The rear of a driverless truck needs an outer skin. A safety scanner looks out through it, and a rubber contact strip is glued to its foot.

Datum in mm: x forward from the steering axis, y from the centreline, z from the floor.

- Side skirts end at x -46, y ±695.
- A flat deck, underside at z 250, is welded on top.
- Scanner: turning axis at x -307, y 0. Its body reaches back to x -358, and its window spans z 54 to 100. It should see straight back and well round both corners.
- Contact strip: 29 high and 12 thick, round the outside, lowest point z 15.
- The truck turns about x 1,275, y 0. With its strip, nothing may lie more than 1,750 from there.
- Floor joints are up to 10 high.
- 300 a year.

Turning room gives the plan: corners of 310 mm radius and a gently crowned rear of 2,400 mm. The furthest point of the skin is then 1,682 mm from the turning centre, or 1,694 mm with the strip. At the middle, the inner face still clears the scanner's body by 24 mm.

I laser-cut 4 mm S235 and roll it. The sheet runs from z 20 to 250, which gives the strip a full seat above its lowest 5 mm.

The scanner needs a slot from z 50 to 100 across the rear and most of the way round both corners. A slot that long would leave the lower band loose while the sheet is rolled. Two webs, 12 mm wide at 430 mm from the centreline, tie it together. From the scanner they are seen almost edge-on, so each hides only about one degree.

The sheet ends at x -48, 2 mm short of the skirts.

The model, in OpenSCAD:

```openscad
// Bumper.

$fn = 1440;
eps = 0.01;

BASE_TOP = 250;
BUMPER_RAKE = 10;
SLOT_WEB = [424, 436];
BUMPER_FRONT = -48;
BUMPER_T = 4;
BUMPER_LOW = 20;
SCAN_SLOT = [50, 100];

half = 700;
corner_x = -40;
corner_r = 310;
rear_r = 2400;

centre = [corner_x, half - corner_r];
// where the two raked sides of the rear would meet
rear_x = corner_x - corner_r * tan((90 - BUMPER_RAKE) / 2) - half * tan(BUMPER_RAKE);
rear_centre = [rear_x + rear_r / cos(BUMPER_RAKE), 0];

function polar(radius, angles, about = [0, 0]) =
    [for (a = angles) about + radius * [cos(a), sin(a)]];

function reverse(points) = [for (k = [len(points) - 1 : -1 : 0]) points[k]];

// Corner, crowned rear, corner, so far inside the outer skin.
function rear_plan(inset = 0) =
    let (step = 360 / $fn, side = 180 - BUMPER_RAKE)
    concat(
        polar(corner_r - inset, [90 : step : side], centre),
        polar(rear_r - inset, [side : step : 360 - side], rear_centre),
        polar(corner_r - inset, [360 - side : step : 270], [centre.x, -centre.y])
    );

module behind_seam() {
    intersection() {
        children();
        translate([-500, -800]) square([BUMPER_FRONT + 500, 1600]);
    }
}

module strip() {
    polygon(concat(rear_plan(), reverse(rear_plan(BUMPER_T))));
}

module slot_web() {
    translate([rear_x + SLOT_WEB[0] * tan(BUMPER_RAKE), SLOT_WEB[0]])
        rotate(-BUMPER_RAKE)
            translate([-eps, 0])
                square([BUMPER_T + 2 * eps, (SLOT_WEB[1] - SLOT_WEB[0]) / cos(BUMPER_RAKE)]);
}

module scan_slot() {
    end = polar(400, [120], centre)[0];
    side = [centre, end, [-500, end.y]];
    difference() {
        polygon(concat(side, [for (p = reverse(side)) [p.x, -p.y]]));
        // two webs keep the slotted strip in one piece on the rolls
        slot_web();
        mirror([0, 1]) slot_web();
    }
}

difference() {
    translate([0, 0, BUMPER_LOW])
        linear_extrude(BASE_TOP - BUMPER_LOW)
            behind_seam() strip();
    translate([0, 0, SCAN_SLOT[0]])
        linear_extrude(SCAN_SLOT[1] - SCAN_SLOT[0])
            scan_slot();
}
```
